A shell is needed round the launching unit of a table tennis ball launcher, between chassis and funnel. Datum: swing axis and table; bearings count from the front.
- Chassis: a rim band of 94.5 mm outer and 92.5 mm inner radius, top at z 135, floor at z 131.
- Four chassis pillars, 7 mm across, end at z 227, radius 64, at 66, 135, 225 and 294°. ST2.9 screws from above clamp this part between pillars and funnel.
- Funnel: starts at z 229, 75.5 mm outer and 73.5 mm inner radius. Its 2 mm thick, 11 mm wide lugs lie over the pillars.
- Launching unit: reaches radius 82.7 at the front at z 165, and radius 73.6 at the rear at z 220. It passes up through the shell's top, where its upper motor reaches radius 70.7 at z 227.
- 40 mm balls leave at the front, centred at z 191, rising at 12° out of a 43.5 mm barrel.
- Infrared receiver, 6.4 × 7.4 mm, centred at z 142.5 at the front, needs a clear view. Its seat on the chassis, 7.6 mm wide, reaches out to radius 93 and up to z 138.8, across the shell's wall.
- One side slide at most in the tool. 20,000 a year.

The launching unit sets the waist: with a 2 mm wall, the shell runs from 94.5 mm radius at the chassis through about 82 mm at z 180 to 75.5 mm at the top. It narrows all the way up, so the cavity of the ABS mould leaves upward and the core downward.

Only the ball's outlet lies across that pull. It is a 45 mm hole and takes the one slide. The receiver's window, about 8 mm wide and up to z 149, is open at the lower edge, so the core forms it.

Below, a 3.5 mm step of 92.3 mm radius drops inside the chassis band. Above, a 3 mm lip enters the funnel and is interrupted where the funnel's lugs lie. Four 2 mm lugs rest on the pillars, each with a 2.5 mm deep socket that fits the pillar's end. The four clamping screws pass through them, so the shell needs no screws of its own.

The part in CadQuery (millimetres):

```python
"""Body."""

import math
import cadquery as cq

WALL = 2
DRAFT = 0.7
CLEAR = 3.2
BODY_Z = 135
WAIST_Z = 229
BELLY_R, WAIST_R = 94.5, 75.5
BODY, BODY_BEND = [(BELLY_R, BODY_Z), (80, 180), (WAIST_R, WAIST_Z)], 330
OUTLET_D = 45
OUTLET_Z = 191
WINDOW_W = 8
WINDOW_TOP = 149
PILLARS, PILLAR_R, PILLAR_D = (66, 135, 225, 294), 64, 7
LUG_W = 11


def tan(degrees):
    return math.tan(math.radians(degrees))


def polar(r, bearing):
    return r * math.sin(math.radians(bearing)), -r * math.cos(math.radians(bearing))


def bend(before, corner, after, radius):
    """Start, middle and end of the arc that rounds a corner."""
    p = cq.Vector(*corner)
    a, b = (cq.Vector(*before) - p).normalized(), (cq.Vector(*after) - p).normalized()
    half = math.acos(a.dot(b)) / 2
    reach = radius / math.tan(half)
    arc = p + a * reach, p + (a + b).normalized() * (radius * (1 / math.sin(half) - 1)), p + b * reach
    return [(v.x, v.y) for v in arc]


def prism(width, y0, y1, root, tip):
    """A block, width by y0 to y1 at height root, which shrinks by its draft on the way to height tip."""
    shrink = 2 * abs(tip - root) * tan(DRAFT)
    return (
        cq.Workplane("XY", origin=(0, (y0 + y1) / 2, root))
        .rect(width, y1 - y0)
        .workplane(offset=tip - root)
        .rect(width - shrink, y1 - y0 - shrink)
        .loft(ruled=True)
    )


def post(at, root, tip, d, draft=DRAFT):
    """A drafted round boss, or the pin that cores a hole: d across at height tip."""
    height = abs(tip - root)
    start, way = cq.Vector(at[0], at[1], root), cq.Vector(0, 0, math.copysign(1, tip - root))
    if not draft:
        return cq.Solid.makeCylinder(d / 2, height, start, way)
    return cq.Solid.makeCone(d / 2 + height * tan(draft), d / 2, height, start, way)


def bar(r0, r1, root, tip, width, bearing=0):
    """A drafted rib along a radius, as wide as width at its tip."""
    root_width = width + 2 * abs(tip - root) * tan(DRAFT)
    return prism(root_width, -r1, -r0, root, tip).rotate((0, 0, 0), (0, 0, 1), bearing)


def outlet(length):
    return cq.Workplane("XZ", origin=(0, -64, OUTLET_Z)).circle(OUTLET_D / 2).extrude(length)


def window():
    return prism(WINDOW_W + 0.4, -100, -84, BODY_Z - 3.5, WINDOW_TOP)


# The inside of the wall: its corner and its radius at the waist
foot, corner, waist = [cq.Vector(*p) for p in BODY]
lower, upper = (corner - foot).normalized(), (waist - corner).normalized()
shift = WALL / (1 + lower.dot(upper))
inner_corner = (corner.x - (lower.y + upper.y) * shift, corner.y + (lower.x + upper.x) * shift)
inner_waist = (WAIST_R - WALL / upper.y + 0.2, WAIST_Z - WALL)

step, mouth = BELLY_R - WALL - 0.2, WAIST_R - 4.2
skirt_top = (90.5, 141)
outer_arc = bend(*BODY, BODY_BEND)
inner_arc = bend(inner_waist, inner_corner, skirt_top, BODY_BEND + WALL)

body = (
    cq.Workplane("XZ")
    .moveTo(*BODY[0])
    .lineTo(*outer_arc[0])
    .threePointArc(outer_arc[1], outer_arc[2])
    .lineTo(*BODY[2])
    # rim
    .lineTo(WAIST_R - WALL - 0.2, WAIST_Z)
    .lineTo(WAIST_R - WALL - 0.6, WAIST_Z + 3)
    .lineTo(mouth + 0.15, WAIST_Z + 3)
    .lineTo(mouth, WAIST_Z - WALL)
    .lineTo(*inner_waist)
    .lineTo(*inner_arc[0])
    .threePointArc(inner_arc[1], inner_arc[2])
    # skirt
    .lineTo(*skirt_top)
    .lineTo(90.7, BODY_Z - 3.5)
    .lineTo(step - 0.2, BODY_Z - 3.5)
    .lineTo(step, BODY_Z)
    .close()
    .revolve(360, (0, 0, 0), (0, 1, 0))
)

for a in PILLARS:
    at = polar(PILLAR_R, a)
    body = (
        body.union(bar(PILLAR_R, WAIST_R - 2.5, WAIST_Z - WALL, WAIST_Z, LUG_W, a))
        .union(cq.Workplane(obj=post(at, WAIST_Z, WAIST_Z - WALL - 2.5, LUG_W - 0.4)))
        .cut(cq.Workplane(obj=post(at, WAIST_Z - WALL - 2.5, WAIST_Z - WALL, PILLAR_D + 0.3, 5)))
        .cut(cq.Workplane(obj=post(at, WAIST_Z, WAIST_Z - 3, CLEAR, 0)))
        .cut(bar(PILLAR_R, WAIST_R, WAIST_Z + 4, WAIST_Z, LUG_W + 0.4, a))
    )

result = body.cut(outlet(40)).cut(window())
```
